Design one of the four screws that raise the platform of a cart-lifting robot. One belt turns all four. Heights are in mm from the floor of a cup, 36 wide and 18 deep, in the top of the screw's belt pulley.

- Aluminium pulley: bore 12 from -14 to 0, its upper edge chamfered 0.4, with a 4 mm keyway; it rests on a thrust bearing and takes the load down.
- Plain bush, bore 12, from -24 to -31, steadies the foot. The screw must not lift out.
- Bronze nut, 20 long and 24 outside, with a 33 mm flange at its foot and both ends of its bore countersunk 2.5 deep, fixed to the platform: from 6 to 26 when lowered, 50 higher when raised, and 2 further at either end. Its thread will follow the screw's.
- The platform's underside has a pocket whose floor comes down to 70.
- Load: up to 900 N downward while it turns, and 1.1 kN at rest, when the robot brakes sideways. It must stay up without power.
- The pulley turns at 225 rpm, and 50 mm may take 5 s at most.

600 a year; dry and enclosed.

At 225 rpm, 50 mm in 5 s needs at least 2.7 mm a turn, while holding without power asks for a flat thread. A trapezoidal thread, 16 by 4, gives 15 mm/s. At an efficiency of about 35 percent it locks itself.

A 22 mm collar rests on the pulley. Chamfers and keyway leave 212 mm² of that ring: 1.1 kN on it is 5.2 MPa, which aluminium bears. Below it a 12 mm journal passes through pulley and bush, with a keyway for a 4 × 4 × 10 key. An M5 thread in the foot takes a screw and washer that keep the screw from lifting out.

Above the collar, a 6 mm neck of 11.3 mm lets the threading tool start clear. The top ends at 69, 1 mm under the lowest place of the pocket. That is a compromise: with the platform raised, only about 9 mm of the nut still carries, at some 5.6 MPa. Bronze on steel stands that.

It is turned from C45 and blackened.

The model, in CadQuery:

```python
"""Lift screw."""

import math
import cadquery as cq

LEAD_D, LEAD, LEAD_ROOT, SPINDLE_TOP, SPINDLE_D, SPINDLE_END, SPINDLE_COLLAR = 16, 4, 11.3, 69, 12, -31.4, (22, 3)  # Tr16x4
THREAD_DEPTH, THREAD_TIP, THREAD_ANGLE, THREAD_START = 2.25, 1.4, 30, 5.5  # ISO 2904, with play on the flanks
LEAD_IN = 0.5
PITCH = {5: 0.8}

SPINDLE_THREAD = (5, 10.5)


def key_seat(shaft_d, depth, z):
    """The floor of a keyway on the +x side of a shaft; its x runs along the shaft."""
    return cq.Plane(origin=(shaft_d / 2 - depth, 0, z), xDir=(0, 0, 1), normal=(1, 0, 0))


SPINDLE_KEY_Z, THREAD_FROM, THREAD_BEVEL = -7, SPINDLE_COLLAR[1] + 1.5 * LEAD, (LEAD_D - LEAD_ROOT) / 2


def cut_thread(body, root, open_to, start, end):
    """Cuts a right-hand trapezoidal groove from its root's radius; on the +x side, its first turn begins at z = start."""
    mouth = THREAD_TIP / 2 + abs(open_to - root) * math.tan(math.radians(THREAD_ANGLE / 2))
    turn = (
        cq.Workplane("XZ")
        .polyline([(root, -THREAD_TIP / 2), (open_to, -mouth), (open_to, mouth), (root, THREAD_TIP / 2)])
        .close()
        .sweep(cq.Workplane(obj=cq.Wire.makeHelix(LEAD, LEAD, root)), isFrenet=True)
    )
    for k in range(math.ceil((end - start + mouth) / LEAD)):
        body = body.cut(turn.translate((0, 0, start + k * LEAD)))
    return body


def screw_section():
    r, (collar, high) = (SPINDLE_D - 0.03) / 2, SPINDLE_COLLAR
    return [
        (0, SPINDLE_END),
        (r - LEAD_IN, SPINDLE_END),
        (r, SPINDLE_END + LEAD_IN),
        (r, 0),
        (collar / 2 - LEAD_IN, 0),
        (collar / 2, LEAD_IN),
        (collar / 2, high),
        (LEAD_ROOT / 2, high),
        (LEAD_ROOT / 2, THREAD_FROM),
        (LEAD_D / 2, THREAD_FROM + THREAD_BEVEL),
        (LEAD_D / 2, SPINDLE_TOP - 1.5),
        (LEAD_D / 2 - 1.5, SPINDLE_TOP),
        (0, SPINDLE_TOP),
    ]


def tapped_hole(d, depth, z):
    """A blind tapped hole that runs up from z, with its drilled end."""
    core = round(d - PITCH[d] + 0.01, 1) / 2
    drilled_depth = depth + 2 * PITCH[d]
    return (
        cq.Workplane("XZ", origin=(0, 0, z))
        .polyline([(0, 0), (d / 2, 0), (d / 2, depth), (core, depth), (core, drilled_depth), (0, drilled_depth + 0.6 * core)])
        .close()
        .revolve(360, (0, 0, 0), (0, 1, 0))
    )


screw = cq.Workplane("XZ").polyline(screw_section()).close().revolve(360, (0, 0, 0), (0, 1, 0))
screw = cut_thread(screw, LEAD_D / 2 - THREAD_DEPTH, LEAD_D / 2 + 0.3, THREAD_START, SPINDLE_TOP)
screw = screw.cut(cq.Workplane(key_seat(SPINDLE_D, 2.5, SPINDLE_KEY_Z)).slot2D(10, 4).extrude(4))
screw = screw.cut(tapped_hole(*SPINDLE_THREAD, SPINDLE_END))

result = screw
```
